This cross member spreads the front of a machine base over two levelling feet with M16 studs, and its positions count from the middle of its front edge. The feet stand at ±440 mm and 30 mm back; a 12 mm upright rib is welded along the front edge, a 236 mm wide plate meets the rear edge 158 mm back, and two 10 mm gussets stand on top from front to rear with inner faces at ±100 mm. On an uneven floor one foot may carry the full 2 kN, operators' shoes touch the edges, and 25 are built a year.

One foot with 2 kN bends the bar most at the outer face of the gusset, 330 mm inboard: 660 N m. There the plate is 158 mm deep and 15 mm thick, so its section modulus is 5,925 mm³ and the stress 111 MPa, even if the rib takes nothing. S235 is enough.

Towards the feet the moment falls, so the outline tapers from 158 mm at the rear plate to 50 mm at the ends. That saves weight and leaves room for shoes.

Laser cutting gives this outline at no extra cost. The M16 holes are finished in a jig, and the 15 mm thickness gives the studs nearly a full diameter of thread. Both faces get a 0.3 mm chamfer pass along the edges, because people touch them; the program leaves it out. Two 30 mm holes at ±70 mm lie between the gussets. One foot's moment has grown to 740 N m there, but the rear plate shares it; even alone, the 128 mm of plate left beside a hole has 4,800 mm³ and would see 154 MPa, which S235 bears.

The part in CadQuery (millimetres):

```python
"""Crossbar."""

import cadquery as cq

FRONT_FEET = [(-440, -183), (440, -183)]
CROSSBAR_HALF = 470
CROSSBAR_T = 15
CROSSBAR_FRONT, CROSSBAR_BACK = -213, -55

depth = CROSSBAR_BACK - CROSSBAR_FRONT

result = (
    cq.Workplane("XY")
    .polyline([
        (CROSSBAR_HALF, 0),
        (CROSSBAR_HALF, 50),
        (135, depth),
        (-135, depth),
        (-CROSSBAR_HALF, 50),
        (-CROSSBAR_HALF, 0),
    ])
    .close()
    .extrude(CROSSBAR_T)
    .edges("|Z").edges("not <Y").fillet(20)
    .faces(">Z").workplane(origin=(0, -CROSSBAR_FRONT, 0))
    .pushPoints(FRONT_FEET).hole(16)
    .faces(">Z").workplane(origin=(0, 80, 0))
    .rarray(140, 1, 2, 1).hole(30)
)
```
